This part seals a small cable outlet block to the zinc cap of a servo motor, and protects six 0.8 mm cores where they pass through the cap. Measured from the centre of the cap's 7 mm round window, the block reaches 8.8 mm forward and 6.6 mm back, and is 21 mm wide. Two hard pads on the block's underside, 12.2 mm apart, run from 3.0 mm in front of the centre to the rear edge and hold the gap at 1.2 mm. The cap's wall is about 4 mm thick, and its window has a bare drilled edge. The joint must keep IP55 at up to 100 °C. The motor is made 30,000 times a year and uses one.

The cores would chafe on the drilled edge, so the seal gets a bush that lines the window. That rules out cutting it from sheet, and I compression mould it in nitrile.

The flat part is 1.5 mm thick and is squeezed by 20% when the pads land. It fills the block's full 21 mm width at the front, then narrows to 11.8 mm to pass between the pads with 0.2 mm on each side.

The bush is 6.9 mm outside, an easy push into the window, with a 0.9 mm wall. Its 5.1 mm bore takes the six cores in two rows of three. It reaches 4.3 mm below the flat, just past the inner edge of the cap's wall, so no metal corner is left for the cores to touch.

The part in CadQuery (millimetres):

```python
"""Encoder gasket.

The origin is on the cap's face, at the middle of the block's front edge. Y runs to the rear, with the
window's centre at Y = 8.8, and Z points up to the block.
"""

import cadquery as cq

GASKET_T = 1.5
BUSH_T, BUSH_PLAY = 0.9, 0.05
PEDESTAL_TOP = 29
PEDESTAL_ROOF = 3.3
CAP_WINDOW_D, CAP_WINDOW_AT = 7, 113.5
BLOCK_W = 21
BLOCK_CORNER_R = 0.6
BLOCK_PAD_W, BLOCK_PAD_PLAY = 4.4, 0.2
ENCODER_BLOCK = dict(at=104.7, seat=PEDESTAL_TOP, length=15.4, height=8.3, roof=1.2, nose_w=21, nose_l=5.6, back=1.3, screw=11.5, cable=5)


def mirrored(points):
    """A closed outline from its half on +X."""
    return [*points, *[(-x, y) for x, y in reversed(points)]]


block = ENCODER_BLOCK
window_at = CAP_WINDOW_AT
wall = PEDESTAL_ROOF + 1

nose_x, between_pads = block["nose_w"] / 2, BLOCK_W / 2 - BLOCK_PAD_W - BLOCK_PAD_PLAY
gasket = (
    cq.Workplane("XY")
    .polyline(mirrored([(nose_x, 0), (nose_x, block["nose_l"]), (between_pads, block["nose_l"]), (between_pads, block["length"])]))
    .close()
    .extrude(GASKET_T)
    .edges("|Z")
    .fillet(BLOCK_CORNER_R)
)

# A bush lines the window in the wall below, and keeps the cores off its edge
gasket = (
    gasket.faces("<Z")
    .workplane(origin=(0, window_at - block["at"], 0))
    .circle(CAP_WINDOW_D / 2 - BUSH_PLAY)
    .extrude(wall)
    .faces("<Z")
    .workplane()
    .hole(CAP_WINDOW_D - 2 * (BUSH_PLAY + BUSH_T))
)

result = gasket
```
